Design the live terminal for a 5 A meter circuit that must never go open. An M5 x 8 screw with 2.2 mm of washers clamps up to two 1 mm ring lugs on it at 2 N m.

It sits in a plastic top split by a seam. Datum: the seam, and the seat's height. The seat is 10.3 mm wide and reaches 5.1 mm each side of the seam; the plastic under it is 3.1 mm thick. Both halves close on your part along a slot through it, 7.2 mm wide at the seam, narrowing by 1 degree a side and ending 8.35 mm away.

A 1.9 mm lead is soldered on 6.6 mm under the seat, about 7 mm from the seam. The coil begins 13 mm down. Expect 150 N from the screwdriver, 50 N on the meter lead and 300 A for one second. 200,000 a year.

Plastic in the grip would creep, so the thread belongs in the metal. I stamp a saddle from 1.5 mm C260 brass in a progressive die and tin it for the solder. A drawn collar doubles the M5 thread to 3 mm, nearly four pitches; with two lugs the screw still fills it.

The legs stand 15 mm apart, one in each half, so 2 N m becomes 133 N on each. Their 7 mm necks wedge in the narrowing slot. Above, 10 mm wide wings rest on the seat; below, ears of the same width start 3.3 mm down and hook under the plastic against a pull. Where each ear meets its neck, a 0.6 mm radius like that of the other corners would bite over 0.1 mm into the slot's square lower edge and keep the saddle off its seat. So the radius there is 0.2 mm, and ends 3.1 mm down, level with the plastic's underside. A notch in the ear instead would have to be much narrower than the brass is thick, too frail a punch for this die.

One leg is 6 mm long. The other runs to 10 mm as a solder tag, 3 mm short of the coil, with a 2.2 mm hole so the lead can be hooked as well as soldered. A neck has 10.5 mm², or 29 A/mm² in the fault. Bends have an inside radius of one thickness.

The part in FreeCAD (millimetres):

```python
"""Terminal plate. Its seat is at z = 0; the solder tag is on the -y side."""

import math
import FreeCAD as App
import Part
from FreeCAD import Vector

PLATE_T, PLATE_W, PLATE_BEND_R = 1.5, 10, 1.5
WING_L, NECK_W, PLATE_CORNER_R = 9, 7, 0.6
LEG_PITCH, SHORT_LEG, TAG_LEG = 15, 6, 10
EAR_DROP, EAR_ROOT_R, TAG_HOLE_D, TAG_HOLE_DROP = 3.3, 0.2, 2.2, 6.6
COLLAR_H = 1.5
M5 = 5


def bend_edges(shape, z):
    """Edges across the full width of the plate at height z."""
    return [e for e in shape.Edges
            if math.isclose(e.Length, PLATE_W, abs_tol=1e-6)
            and math.isclose(e.CenterOfMass.z, z, abs_tol=1e-6)]


def at_root(edge):
    """Whether an edge is where an ear meets its neck."""
    return (math.isclose(abs(edge.CenterOfMass.x), NECK_W / 2, abs_tol=1e-6)
            and math.isclose(edge.CenterOfMass.z, -EAR_DROP, abs_tol=1e-6))


x = -PLATE_W / 2
y_in = (LEG_PITCH - PLATE_T) / 2
y_out = (LEG_PITCH + PLATE_T) / 2
section = Part.Face(Part.makePolygon([
    Vector(x, -y_out, -TAG_LEG),
    Vector(x, -y_out, PLATE_T),
    Vector(x, y_out, PLATE_T),
    Vector(x, y_out, -SHORT_LEG),
    Vector(x, y_in, -SHORT_LEG),
    Vector(x, y_in, 0),
    Vector(x, -y_in, 0),
    Vector(x, -y_in, -TAG_LEG),
    Vector(x, -y_out, -TAG_LEG),
]))
plate = section.extrude(Vector(PLATE_W, 0, 0))
plate = plate.makeFillet(PLATE_BEND_R, bend_edges(plate, 0))
plate = plate.makeFillet(PLATE_BEND_R + PLATE_T, bend_edges(plate, PLATE_T))

# Necks at the bends leave wings, which lie on the seat, and ears, which hook under the plastic
for x in (-NECK_W / 2 - PLATE_W, NECK_W / 2):
    for y in (-WING_L / 2 - LEG_PITCH, WING_L / 2):
        plate = plate.cut(Part.makeBox(PLATE_W, LEG_PITCH, TAG_LEG, Vector(x, y, -EAR_DROP)))
corners = [e for e in plate.Edges
           if math.isclose(e.Length, PLATE_T, abs_tol=1e-6) and e.BoundBox.XLength < PLATE_T / 2
           and not at_root(e)]
plate = plate.makeFillet(PLATE_CORNER_R, corners)
# The ears' roots are sharper, to clear the slot's square lower edges
plate = plate.makeFillet(EAR_ROOT_R, [e for e in plate.Edges if at_root(e)])

plate = plate.cut(Part.makeCylinder(TAG_HOLE_D / 2, LEG_PITCH, Vector(0, 0, -TAG_HOLE_DROP), Vector(0, -1, 0)))

# Drawn collar, tapped M5
plate = plate.fuse(Part.makeCylinder((M5 + PLATE_T) / 2, COLLAR_H, Vector(0, 0, -COLLAR_H))).removeSplitter()
plate = plate.cut(Part.makeCylinder(M5 / 2, TAG_LEG + 2 * PLATE_T, Vector(0, 0, -TAG_LEG)))

result = plate
Part.show(result)
```
